Drone builders need somewhere to mount their own flight controller and receivers inside a closed electronics bay. The mounting surface stands on four M3 hexagon standoffs, 88 mm apart across the aircraft and 92 mm apart along it, 20 mm above a power board that carries 51.8 V; a second one goes 20 mm above the first. Measured from the middle of the standoffs, upright cable plugs and terminals begin 55 mm out on both sides and must stay reachable. It should not conduct, and should bear the weight of small electronics under vibration. We use 6,000 a year.

The surface lies over a live board, with terminals 5 mm beyond its sides, so metal or carbon plate is out: a loose screw or a bent standoff could short the supply. Phenolic laminate insulates, is stiff at 2 mm and drills cleanly.

The plate is 100 x 104 mm. Its sides end 50 mm from the middle, 5 mm short of the plugs, so a hand can still pull them. Along the aircraft it extends 6 mm past the standoffs' centres, as it does across, which leaves sound material round each 3.4 mm hole. The corners have a 4 mm radius, so they do not chafe cables.

It has no other holes, because each builder's equipment has its own pattern. The outline is symmetrical, so either face may be up and both levels use the same piece. It is routed from sheet, and needs no tool of its own.

The model, in build123d:

```python
"""Equipment plate."""

from build123d import *

M3_HOLE = 3.4
BOARD_CORNER = 4
PLATE_T = 2
BOARD_SIZE = (160, 108)
BOARD_HOLES = [(x, y) for x in (-44, 44) for y in (-46, 46)]
PLATE_SIZE = (100, 104)


def oblong(x0, x1, y0, y1):
    return [(x0, y0), (x1, y0), (x1, y1), (x0, y1)]


BOARD_PLAN, PLATE_PLAN = (oblong(-x / 2, x / 2, -y / 2, y / 2) for x, y in (BOARD_SIZE, PLATE_SIZE))
corners = PLATE_PLAN
thickness = PLATE_T
holes = [(BOARD_HOLES, M3_HOLE)]

with BuildPart() as board:
    with BuildSketch() as shape:
        Polygon(*corners, align=None)
        fillet(shape.vertices(), BOARD_CORNER)
        for places, d in holes:
            with Locations(*places):
                Circle(d / 2, mode=Mode.SUBTRACT)
    extrude(amount=thickness)

result = board.part
```
